This piece joins a small robot's shoulder servo to its upper arm, which swings about a sideways axis and a fore-and-aft axis that cross at the datum. Inboard, the servo's two-arm horn (7 mm hub, arms 1.5 mm thick reaching 18 mm) fills 27 to 22.5 mm, next to a fixed hood of 14 mm radius that ends at 27.5 mm; the upper arm fills 16.4 mm in front to 15.4 mm behind, its top sweeps 14 mm, and it brings a 5 mm pin in front and a one-arm horn of the same size, 16.4 to 20.9 mm behind. The pin is put in first, from inside, and the arm slides over its head from outboard before that horn goes on, with its servo's 4.8 mm shaft standing out to 19.4 mm behind. Two flat leads, 3.3 x 1.1 mm with 7.9 x 2.6 mm plugs already on, must cross to the arm through 180 degrees of swing, either servo may stall at 0.18 N m, and one shape should serve both shoulders, 800 a year.

A disc for the inboard horn and two cheeks for the arm do the job in one PLA filament print. It stands on its disc.

The disc is 44 mm across and 4.5 mm thick, as deep as the horn. Its outer face lies 8.5 mm from the arm's sweep, which leaves room for the leads. Both pass through one 5 mm keyhole on a 17.5 mm radius, whose funnelled mouth reaches in to 14.5 mm and so clears the hood. The plugs don't fit through, so a 1.8 mm slit runs from the keyhole to the rim. A second keyhole lies below the first, so that the piece serves the other shoulder turned over.

The front cheek is 4 mm thick with a 5.3 mm bore. The rear one is 4.5 mm, with the horn sunk into it and pinched by ribs against play. The shaft stands 3 mm into this cheek, so a groove 5.6 mm wide and 3.3 mm deep lets it in from the outboard end. Where the recess leaves 3 mm, stall bends the 16 mm wide cheek to 180 x 6 / (3 x 16²) = 1.4 MPa, low enough to cross the layers.

CAD program (CadQuery, mm):

```python
"""Shoulder yoke. The same piece on both sides: a disc with two funnelled keyholes for the arm's leads, and the cheeks of the roll joint."""

import math
import cadquery as cq

ROLL_X = 80.5
SHOULDER_EARS_X = 42.5
CASE_L = 22.8
CASE_DOWN = 18.5
COLLAR_TOP = 10
GAP = 0.5  # between a link and the cheeks of its fork
SEAT_PLAY = 0.3
LINK_BACK = 3  # the wall behind a seat's floor, which holds the pin's head
SEAT_DEPTH = CASE_DOWN + SEAT_PLAY + LINK_BACK  # from the ears to the back of the link
PIN_CHEEK, HORN_CHEEK = 4, 4.5
CHEEK_IN = COLLAR_TOP + 2 * GAP
HORN_TOP = CHEEK_IN + HORN_CHEEK
FORK = PIN_CHEEK + GAP + SEAT_DEPTH + HORN_TOP
EARS_Y = FORK / 2 - HORN_TOP  # for the servos whose shafts point to the rear
HORN_HUB, HORN_TIP, HORN_REACH, HORN_T = 7, 4, 18, 1.5
HORN_SCREW_AT = 10.8
HORN_PLAY = 0.1  # a side: a push fit for arm and hub
HORN_RIBS, HORN_RIB_W, HORN_BITE = (5, 15), 2, 0.03  # ribs on the recess's flanks pinch the arm at its root and its tip
PRY_NOTCH = (4.6, 4.8)
SPLINE_WAY = (5.6, 3.3)  # groove by which the shaft enters its fork
PIN_BORE = 5.3
LEAD_IN, EDGE_BREAK = 0.3, 0.5
SMALL_PILOT = 1.1
DISC_D, DISC_T, DISC_FLAT = 44, 4.5, 21.6
YOKE_CHEEK_W = 16
KEYHOLE_D, KEYHOLE_R, KEYHOLE_ANGLE = 5, 17.5, 40
KEYHOLE_SLIT, KEYHOLE_MOUTH = 1.8, 20
DISC_X = SHOULDER_EARS_X + CHEEK_IN
RIGHTWARD, REARWARD, UP = cq.Vector(1, 0, 0), cq.Vector(0, 1, 0), cq.Vector(0, 0, 1)


def frame(origin, x_dir, z_dir):
    return cq.Location(cq.Plane(origin, x_dir, z_dir))


def level(z):
    return cq.Workplane("XY", origin=(0, 0, z))


def front(y):
    """A sketch plane seen from the front: x across, z up."""
    return cq.Workplane("XZ", origin=(0, y, 0))


def side(x):
    """A sketch plane seen from the left side: y across, z up."""
    return cq.Workplane("YZ", origin=(x, 0, 0))


def horn_outline(z, arms, play=0.0):
    tip, hub, reach = HORN_TIP / 2 + play, HORN_HUB / 2 - 0.4 + play, HORN_REACH - HORN_TIP / 2
    r = HORN_HUB / 2 + play
    # where the arm's flank leaves the hub
    slope = (hub - tip) / reach
    x = (hub * slope + math.sqrt(r**2 * (1 + slope**2) - hub**2)) / (1 + slope**2)
    y = hub - slope * x
    outline = (
        level(z)
        .moveTo(x, -y)
        .lineTo(reach, -tip)
        .threePointArc((reach + tip, 0), (reach, tip))
        .lineTo(x, y)
    )
    if arms == 1:
        return outline.threePointArc((-r, 0), (x, -y)).close()
    return (
        outline.threePointArc((0, r), (-x, y))
        .lineTo(-reach, tip)
        .threePointArc((-reach - tip, 0), (-reach, -tip))
        .lineTo(-x, -y)
        .threePointArc((0, -r), (x, -y))
        .close()
    )


def horn_seat(arms=1, entry=None, notch=1):
    """What a cheek gives up for its horn, in the horn's coordinates: recess, hub hole, pilots, pry notch and the groove for the shaft.

    The ribs carry the torque without play (18 N and 8 MPa each at stall); the screw only keeps the arm down."""
    floor = HORN_TOP - HORN_T
    ways = (1, -1)[:arms]
    ribs = (
        level(floor)
        .pushPoints([(way * at, 0) for way in ways for at in HORN_RIBS])
        .rect(HORN_RIB_W, HORN_HUB)
        .extrude(HORN_T)
    )
    seat = (
        horn_outline(floor, arms, HORN_PLAY)
        .extrude(HORN_T)
        .cut(ribs)
        .union(horn_outline(floor, arms, -HORN_BITE).extrude(HORN_T))
    )
    if notch:
        seat = seat.union(
            level(floor).center(HORN_SCREW_AT, notch * PRY_NOTCH[1] / 2).rect(*PRY_NOTCH).extrude(HORN_T)
        )
    lead_in = cq.Solid.makeLoft(
        [
            horn_outline(HORN_TOP - LEAD_IN - HORN_PLAY, arms, -HORN_PLAY).val(),
            horn_outline(HORN_TOP, arms, LEAD_IN).val(),
        ],
        True,
    )
    pilots = (
        level(CHEEK_IN)
        .pushPoints([(way * HORN_SCREW_AT, 0) for way in ways])
        .circle(SMALL_PILOT / 2)
        .extrude(HORN_CHEEK)
    )
    seat = (
        seat.union(cq.Workplane(obj=lead_in))
        .union(level(CHEEK_IN).circle(HORN_HUB / 2 + HORN_PLAY).extrude(HORN_CHEEK))
        .union(pilots)
    )
    if entry is not None:
        groove = level(CHEEK_IN).box(CASE_L, *SPLINE_WAY, centered=(False, True, False))
        seat = seat.union(groove.rotate((0, 0, 0), (0, 0, 1), entry))
    return seat.val()


def pin_bore(cheek=PIN_CHEEK):
    """The bearing hole in the other cheek, with a lead-in at each end, in the servo's coordinates."""
    inner, r = -SEAT_DEPTH - GAP, PIN_BORE / 2
    return (
        cq.Workplane("XZ")
        .polyline([
            (0, inner),
            (0, inner - cheek),
            (r + LEAD_IN, inner - cheek),
            (r, inner - cheek + LEAD_IN),
            (r, inner - LEAD_IN),
            (r + LEAD_IN, inner),
        ])
        .close()
        .revolve(360, (0, 0, 0), (0, 1, 0))
        .val()
    )


ARM_SERVO = frame((0, EARS_Y, 0), UP, REARWARD)  # in an arm link; its -y is the inner side


def keyhole_centre(way):
    angle = math.radians(KEYHOLE_ANGLE)
    return (-KEYHOLE_R * math.sin(angle), way * KEYHOLE_R * math.cos(angle))


def yoke_cheek(y, thick, inner, outer):
    """A cheek with a lead-in round its inner face and a small bevel round its outer one."""
    back, r = disc + DISC_T, YOKE_CHEEK_W / 2
    return (
        front(y)
        .moveTo(back, -r)
        .lineTo(0, -r)
        .threePointArc((r, 0), (0, r))
        .lineTo(back, r)
        .close()
        .extrude(-thick)
        .faces(inner).edges("not <X").chamfer(LEAD_IN)
        .faces(outer).edges("not <X").chamfer(EDGE_BREAK)
    )


disc = DISC_X - ROLL_X
mouth = cq.Vector(-math.sin(math.radians(KEYHOLE_MOUTH)), math.cos(math.radians(KEYHOLE_MOUTH)), 0)

part = (
    side(disc)
    .circle(DISC_D / 2)
    .extrude(DISC_T)
    .faces("<X").edges().chamfer(EDGE_BREAK)
    .union(yoke_cheek(-FORK / 2, PIN_CHEEK, ">Y", "<Y"))
    .union(yoke_cheek(FORK / 2 - HORN_CHEEK, HORN_CHEEK, "<Y", ">Y"))
)

envelope = (
    side(disc)
    .circle(DISC_D / 2)
    .extrude(YOKE_CHEEK_W - disc)
    .intersect(side(disc).rect(2 * DISC_FLAT, DISC_D).extrude(YOKE_CHEEK_W - disc))
)
part = part.intersect(envelope)

for way in (1, -1):
    y, z = keyhole_centre(way)
    centre = cq.Vector(y, z, 0)
    turn, rim = [cq.Vector(mouth.x * r, way * mouth.y * r, 0) for r in (KEYHOLE_R + 0.5, DISC_D / 2 + 1)]
    keyhole = side(disc).pushPoints([(y, z)]).circle(KEYHOLE_D / 2).extrude(DISC_T)
    for start, end in ((centre, turn), (turn, rim)):
        middle, run = (start + end) * 0.5, end - start
        slit = (
            side(disc)
            .pushPoints([(middle.x, middle.y)])
            .slot2D(run.Length + KEYHOLE_SLIT, KEYHOLE_SLIT, math.degrees(math.atan2(run.y, run.x)))
            .extrude(DISC_T)
        )
        keyhole = keyhole.union(slit)
    part = part.cut(keyhole)
    for x, inward in ((disc, RIGHTWARD), (disc + DISC_T, RIGHTWARD * -1)):
        funnel = cq.Solid.makeCone(
            KEYHOLE_D / 2 + EDGE_BREAK, KEYHOLE_D / 2 - EDGE_BREAK, 2 * EDGE_BREAK, cq.Vector(x, y, z), inward
        )
        part = part.cut(cq.Workplane(obj=funnel))

disc_horn = horn_seat(arms=2, notch=0).moved(frame((disc - CHEEK_IN, 0, 0), UP, RIGHTWARD))
cheek_horn = horn_seat(entry=180, notch=-1).moved(frame((0, EARS_Y, 0), RIGHTWARD * -1, REARWARD))
part = (
    part.cut(cq.Workplane(obj=disc_horn))
    .cut(cq.Workplane(obj=cheek_horn))
    .cut(cq.Workplane(obj=pin_bore().moved(ARM_SERVO)))
)

result = part
```
